Each of an aircraft's two elevons needs a lever by which a pushrod turns it. 120 a year, one shape for both sides.

Datum: the elevon's hinge line.
- The pushrod's eye is 32 mm straight below the hinge line, to match the servo's arm. The clevis has a 2.2 mm slot and a 2.5 mm screw, and room for an eye up to 5 mm in radius.
- The elevon is hollow, with 0.6 mm plastic skins. A plywood web crosses it, with its rear face 14 mm behind the hinge line. There the outer surfaces lie about 1 and 22 mm below the hinge line; 41 mm behind it, about 5 and 19 mm.
- The lower skin has a slot 3 mm wide, from 12.5 to 43.5 mm behind the hinge line.

The servo can give 1.2 N m. The load reverses all the time, and any slack lets the elevon flutter. It sits in wind and rain.

The clevis settles the thickness: 2 mm sheet in a 2.2 mm slot. At 1.2 N m the pushrod pulls 1.2 / 0.032 = 37.5 N, which on a 2.5 mm screw in 2 mm of metal is 7.5 MPa. Strength is easy, so stiffness and a tight hole matter more.

I take 6061-T6, laser-cut. The eye is drilled afterwards, because a laser-cut hole is too rough for a joint that must not rattle. A plain 2.6 mm hole would still rattle: the 2.5 mm screw would have at least 0.1 mm of play in it, which at 32 mm is 0.2° of elevon, and the brief allows none. So the drill is 2.3 mm, and after anodising the eye is reamed until its own screw just turns in it without shake. The program shows the eye finished, at the screw's nominal 2.5 mm. Anodising keeps the weather off, except in the eye, which the reamer lays bare: it must be greased before the screw goes in.

The upper part is a broad tab, 27 mm long, that goes up through the slot to the upper skin and butts against the plywood web. It is bonded to both, so the reversing pull doesn't rest on one thin skin. Below the slot, the lever tapers forward to the eye, which is 8 mm across. The plate is flat and the same from either face, so one part serves left and right.

The part in CadQuery (millimetres):

```python
"""Horn."""

import math
import cadquery as cq

GLUE = 0.1
PLY = 3
SKIN = 0.6
ROOT_FOIL = (299, 430, 0.13, 0.15, 1.0)
TIP_FOIL = (806, 229, 0.13, 0.13, 0.5)
PANEL = 1300
HINGE_AT = 0.71
ELEVON_NOSE = 11
TAPE_T = 0.3
LINK_X = 900
HORN = 32
HORN_T = 2
UPPER, LOWER = 1, -1


def foil(section, u, face, edge):
    """y and z on a wing section: NACA four-digit thickness on a reflexed camber line. u runs from 0 to 1 as the root of the chord's share."""
    lead, chord, thick, camber, reflex = section
    s = u * u
    half = 5 * thick * (0.2969 * u - 0.126 * s - 0.3516 * s ** 2 + 0.2843 * s ** 3 - 0.1036 * s ** 4)
    return lead + chord * s, chord * (camber * s * (1 - s) * (1 - s / reflex) + face * half) + face * edge * s


def panel_at(x, u, face):
    root = cq.Vector(0, *foil(ROOT_FOIL, u, face, SKIN + 0.3))
    tip = cq.Vector(PANEL, *foil(TIP_FOIL, u, face, SKIN + 0.3))
    return root + (tip - root) * (x / PANEL)


def normal_at(x, u, face):
    """Points out of the surface."""
    along = panel_at(x + 1e-3, u, face) - panel_at(x - 1e-3, u, face)
    across = panel_at(x, u + 1e-4, face) - panel_at(x, u - 1e-4, face)
    return along.normalized().cross(across.normalized()).normalized() * face


def under(x, u, face, inset):
    """The point inset under a surface, within the plane of its section."""
    point, normal = panel_at(x, u, face), normal_at(x, u, face)
    square = cq.Vector(1, 0, 0)
    lean = normal.dot(square)
    return point - (normal - square * lean) * (inset / (1 - lean * lean))


HINGE_ENDS = [under(x, math.sqrt(HINGE_AT), UPPER, SKIN + TAPE_T / 2) for x in (0, PANEL)]
HINGE_WAY = (HINGE_ENDS[1] - HINGE_ENDS[0]).normalized()
LINK_AT = HINGE_ENDS[0] + HINGE_WAY * (LINK_X / HINGE_WAY.x)
LINK_PLAN = cq.Location((LINK_AT.x, LINK_AT.y, 0), (0, 0, 1), math.degrees(math.atan2(HINGE_WAY.y, HINGE_WAY.x)))


def share_at(x, y):
    lead, trail = panel_at(x, 0, UPPER).y, panel_at(x, 1, UPPER).y
    return (y - lead) / (trail - lead)


def room_at(x, y, face, inset):
    """Height of the surface that lies inset under the panel's skin."""
    u = math.sqrt(share_at(x, y))
    return panel_at(x, u, face).z - inset / normal_at(x, u, face).z


def standing_edge(place, along, face, thick, inset):
    """How far a standing plate may reach toward a skin, at a distance along it."""
    points = [(place * cq.Location((k * thick / 2, along, 0))).toTuple()[0] for k in (-1, 1)]
    heights = [room_at(p[0], p[1], face, inset) for p in points]
    return min(heights) if face == UPPER else max(heights)


front, back = ELEVON_NOSE + PLY + GLUE, ELEVON_NOSE + 30
top, low = (
    [standing_edge(LINK_PLAN, y, face, HORN_T, inset) - LINK_AT.z for y in (front, back)]
    for face, inset in ((UPPER, SKIN + 0.2), (LOWER, -0.6))
)
horn = (
    cq.Workplane("XY")
    .polyline([
        (0, -HORN - 4), (back, low[1] - 1), (back, top[1]), (front, top[0]),
        (front, low[0]), (front - 4, low[0] - 1), (0, -HORN + 4),
    ])
    .close()
    .extrude(HORN_T / 2, both=True)
    .moveTo(0, -HORN)
    .circle(4)
    .extrude(HORN_T / 2, both=True)
    .moveTo(0, -HORN)
    .circle(1.25)  # finished size: drilled to 2.3, and reamed to its own screw after anodising
    .extrude(HORN_T / 2, combine="cut", both=True)
)

result = horn
```
